This block carries the driven end of a pool cleaner's brush roller on the inside of the hull's side wall. It comes off when the roller is taken out.

- Datum: the roller's axis, and the wall's face at the axis's height. The wall leans 0.6 degrees toward the block as it rises.
- The wall has two 4.4 mm holes, 17.5 mm ahead of the axis and behind it. Screws of 3.9 x 16 mm come through its 3 mm from the far side. Between the holes a slot 16.3 mm wide, open below, lets the roller's journal through to its gear.
- Bush: 19.8 mm outside, narrowing by 0.6 degrees a side toward the wall, and 18.7 mm long. It must be free to turn. Its 26 mm flange bears 20.7 mm from the wall.
- Room: the pool floor is 36 mm below the axis, the hull 39 mm above it.
- Load: 240 N across the axle, 12 mm from the wall, when the brush jams.
- Pool water and sun. 60,000 a year.

The screws come through the wall, so the block holds the threads. Two 7.6 mm bosses, which narrow to 7.2 mm, stand on the wall and take 13 mm of each screw. The rest of the rim stops 0.6 mm short, so the bosses are sure to seat; at the cheek's top, where the wall leans in, 0.2 mm is left. At a jam each screw carries about 120 N across it. If the load is upright, the block also rocks on the edges of its bosses, 3.6 mm from the screws' axes. Until the cheek or the rim meets the wall, that pulls each screw by up to 240 x 12 / (2 x 3.6) = 400 N. Its 13 mm of thread in ASA holds over 1000 N.

A round block of 48 mm takes in both bosses and still clears the floor by 12 mm. Solid, it would sink and warp in the mould, so it is a shell with walls of about 2.5 mm, open toward the wall. Ribs tie each boss to the bush's sleeve and to the shell. The bore starts at 20 mm and follows the bush's taper, with a small lead-in.

The screws lie level with the axis and resist tipping poorly. A 2.8 mm cheek therefore reaches 36 mm up along the wall and catches the block if it tips. ASA stands the sun.

The part in CadQuery (millimetres):

```python
"""Right holder. z runs along the roller's axis: the bush's flange bears at z = 0, and the wall lies at z = 20.7. +x is down, and +y points ahead."""

import math
import cadquery as cq

DRAFT = 0.6
SIDES = (1, -1)
PILOT = 3.1
BOSS = 8.0
PITCH = 10.1
FRONT_TEETH = 41
BAND = 3
CLEAT = 2.6
FRONT_R = PITCH * FRONT_TEETH / math.tau
FRONT_Z = FRONT_R + BAND / 2 + CLEAT
MODULE = 2
RING_TEETH = 52
PINION_TEETH = 12
GEAR_SPAN = MODULE * (RING_TEETH - PINION_TEETH) / 2
ROLLER_ANGLE = -31.5
ROLLER_Z = FRONT_Z - GEAR_SPAN * math.cos(math.radians(ROLLER_ANGLE))
ROLLER_BUSH = 20
HOLDER_X = 135.5
HOLDER_R = 24
HOLDER_SCREWS = 17.5
BROW_Z = 89
DISC_BACK = 155.6


def lean(length, draft=DRAFT):
    return abs(length) * math.tan(math.radians(draft))


def turned(*corners):
    """A body of revolution about z, through corners (r, z)."""
    return cq.Workplane("XZ").polyline(corners).close().revolve(360, (0, 0), (0, 1))


def disc_back(z):
    return DISC_BACK + lean(z - BROW_Z)


HOLDER_DEPTH = disc_back(ROLLER_Z) - HOLDER_X


def make_left_holder():
    """The block for the roller's other end, of which the right one is the mirror image. Its screw bosses and cheek face the wall. Here +x is down, and +y points to the rear."""
    depth = HOLDER_DEPTH
    screws = [(0, t * HOLDER_SCREWS) for t in SIDES]

    cup = turned((0, 0), (HOLDER_R - 0.3, 0), (HOLDER_R, depth - 0.6), (0, depth - 0.6)).faces("<Z").edges().fillet(7)
    cheek = (
        cq.Workplane("XY", origin=(0, 0, depth - 3.4))
        .polyline([(0, -23), (-36, -4), (-36, 15), (0, 23)])
        .close()
        .extrude(2.8)
        .edges("|Z and <X")
        .fillet(3)
    )
    hollow = turned((0, 2.5), (HOLDER_R - 2.7, 2.5), (HOLDER_R - 2.3, depth), (0, depth)).faces("<Z").edges().fillet(4.5)
    holder = cup.union(cheek).cut(hollow)

    bush_seat = cq.Workplane("XY", origin=(0, 0, 1)).circle((ROLLER_BUSH + 5) / 2).extrude(depth - 2, taper=DRAFT)
    bosses = cq.Workplane("XY", origin=(0, 0, 2)).pushPoints(screws).circle((BOSS - 0.4) / 2).extrude(depth - 2, taper=DRAFT)
    holder = holder.union(bush_seat).union(bosses)

    for inner, outer, wide, root in ((11.5, 15, 2.4, 2), (19, HOLDER_R - 1.6, 5, 3.6)):
        fins = (
            cq.Workplane("XY", origin=(0, 0, root))
            .pushPoints([(0, t * (inner + outer) / 2) for t in SIDES])
            .rect(wide, outer - inner)
            .extrude(depth - 1 - root, taper=DRAFT)
        )
        holder = holder.union(fins)

    bore = turned((0, 0), (ROLLER_BUSH / 2 + 0.5, 0), (ROLLER_BUSH / 2, 0.5), (ROLLER_BUSH / 2 - lean(depth), depth), (0, depth))
    pilots = cq.Workplane("XY", origin=(0, 0, depth)).pushPoints(screws).circle(PILOT / 2).extrude(3.5 - depth, taper=DRAFT)
    return holder.cut(bore).cut(pilots)


result = make_left_holder().mirror("XZ")
```
